A walking robot's ABS back cover must sit with its flat underside 12 mm above the deck, and come off by hand without tools. At each of four supports a steel M3 screw head, 5.6 mm across and 2.4 mm high, stands on the deck, and a disc magnet 6 mm across and 3 mm thick is available to hold on to it. Design the support that stays with the cover, locates it sideways on the screw head and carries the magnet; 800 are needed a year, for indoor use.

The support has to set a height, locate on a screw head and hold a magnet against it. One blind bore does the last two, once the magnet is glued into it.

I turn it from 9 mm ABS rod, 12 mm long. ABS can be solvent-cemented to the ABS cover, so nothing shows on top.

The bore is 6.1 mm across and 5.4 mm deep with a flat bottom. That is the 3 mm magnet plus the 2.4 mm screw head, so the magnet touches the steel just as the post's foot reaches the deck. A shallower bore would hold the cover up on the magnet; a deeper one would leave an air gap and weaken the pull.

The magnet has 0.05 mm of play on each side, so left loose it would stay on the screw when the cover is lifted. I glue it in with a little epoxy round its side, pressed home against the bottom of the bore.

Round the screw head the bore has 0.25 mm of play on each side, enough to drop on easily. The wall is 1.45 mm, and 6.6 mm of solid rod remains above the magnet for the cemented end.

The part in build123d (millimetres):

```python
"""Cover post."""

from build123d import *

COVER_POST_D, COVER_POST_H = 9, 12
MAGNET, MAGNET_BORE, KEEPER_H = (6, 3), 6.1, 2.4  # each post fits over a screw head on the deck, and its magnet holds on to it


def disc(d, z0, z1, mode=Mode.ADD, at=(0, 0)):
    with Locations((*at, (z0 + z1) / 2)):
        Cylinder(d / 2, abs(z1 - z0), mode=mode)


with BuildPart() as post:
    disc(COVER_POST_D, 0, COVER_POST_H)
    disc(MAGNET_BORE, 0, KEEPER_H + MAGNET[1], Mode.SUBTRACT)

result = post.part
```
